We need the sheet for one tooth of a servo motor's stator. Twelve such teeth, each a stack 48 mm long, are wound singly and then slid together endwise into a ring, which must hold together until it is shrunk into its frame.

From the motor's axis: the rotor turns inside a 44 mm bore, and the frame's bore is 74 mm, to be fitted 0.09 tight. A 3 mm dowel in the frame reaches in to radius 35.7 and must be able to clock any tooth. The end insulators locate by a 1.44 mm peg at radius 34.2.

Each tooth carries 33 turns of 0.94 mm wire over insulation 0.35 thick, and neighbouring coils must not touch. The magnets are 10.6 mm wide and give about 0.95 T in the gap; the field alternates at 250 Hz. Peak torque on the ring is 7.2 Nm. Volume: 57.6 million sheets a year.

Tens of millions of sheets call for a progressive die. It punches 0.5 mm M400-50A, thin enough for 250 Hz, and locks the sheets into stacks by two half-sheared dimples, 1.5 mm across and 0.02 tight. Dimples in every sheet would lock each stack to the next as well. So in the first of every 96 sheets the die punches two 1.5 mm holes right through instead: the second sheet's pegs grip in them, and the stacks come apart at 48 mm. The program builds this first sheet as `first_lamination`, and the other 95 as `result`.

The tooth is 6.4 mm wide, so it carries about 0.95 × 10.6 / 6.4 = 1.6 T. The yoke narrows to 3.0 mm at the joint, close to half a tooth, since the flux divides there. The slot runs from radius 23.3 to 32.9 and leaves room for the coil in four layers.

Beside the joint a bulb of 1.38 mm fits a 1.40 mm groove in the next tooth. Its neck is only 1.1 mm wide, so the ring can be slid together endwise but not pulled apart.

Every sheet has the 3.06 mm notch for the dowel, so one die serves all twelve teeth. The 1.6 mm peg hole also pilots the strip.

The model, in OpenSCAD:

```openscad
// Stator lamination.

$fn = 96;

FRONT_BORE = 74;
TEETH = 12;
SHEET = 0.5;
PITCH = 360 / TEETH;
STATOR_D = FRONT_BORE + 0.09;
STATOR_BORE = 44;
TOOTH_W = 6.4;
SLOT_MOUTH = 2.6;
SHOE_TIP = 22.8;
SLOT_IN = 23.3;
SLOT_OUT = 32.9;
SLOT_R = 0.5;
TONGUE_AT = 35.55;
TONGUE_OUT = 0.4;
TONGUE_D = 1.4;
PEG_AT = 34.2;
PEG_D = 1.6;
DIMPLE_D = 1.5;
DIMPLE_H = 0.25;
DIMPLE_TIGHT = 0.02;
DIMPLES_AT = [26.2, 30.2];
NOTCH_AT = 35.6;
NOTCH_W = 3.06;
eps = 0.01;

function turned(x, y, angle) =
    [x * cos(angle) - y * sin(angle), x * sin(angle) + y * cos(angle)];

// the T's outline, before the bore and the outside are rounded
module segment() {
    half = PITCH / 2;
    beyond = STATOR_D / 2 + 2;
    side = [
        turned(STATOR_BORE / 2 - 1, -SLOT_MOUTH / 2, half),
        turned(SHOE_TIP, -SLOT_MOUTH / 2, half),
        [SLOT_IN, TOOTH_W / 2],
        // fillet at the root of the tooth
        for (a = [-90 : 7.5 : 0])
            [SLOT_OUT - SLOT_R + SLOT_R * cos(a), TOOTH_W / 2 + SLOT_R + SLOT_R * sin(a)],
        [SLOT_OUT, SLOT_OUT * tan(half)],
        turned(beyond, 0, half)
    ];
    polygon(concat(
        [for (p = side) [p[0], -p[1]]],
        [for (i = [len(side) - 1 : -1 : 0]) side[i]]
    ));
}

// One T-segment, its tooth along X. The tongue's bulb locks in the neighbour's groove;
// the notch in the back takes the frame's dowel
module stator_blank() {
    half = PITCH / 2;
    linear_extrude(SHEET)
        difference() {
            union() {
                difference() {
                    intersection() {
                        segment();
                        circle(d = STATOR_D, $fn = 360);
                    }
                    circle(d = STATOR_BORE, $fn = 360);
                }
                translate(turned(TONGUE_AT, TONGUE_OUT, half))
                    circle(TONGUE_D / 2 - 0.01);
            }
            translate(turned(TONGUE_AT, TONGUE_OUT, -half))
                circle(d = TONGUE_D);
            translate([NOTCH_AT, -NOTCH_W / 2])
                offset(r = SHEET / 2) offset(delta = -SHEET / 2)
                    square(NOTCH_W);
            translate([PEG_AT, 0])
                circle(d = PEG_D);
        }
}

module lamination() {
    difference() {
        stator_blank();
        for (x = DIMPLES_AT)
            translate([x, 0, -eps])
                cylinder(d = DIMPLE_D, h = DIMPLE_H + eps);
    }
    for (x = DIMPLES_AT)
        translate([x, 0, SHEET - eps])
            cylinder(d = DIMPLE_D + DIMPLE_TIGHT, h = DIMPLE_H + eps);
}

lamination();
```
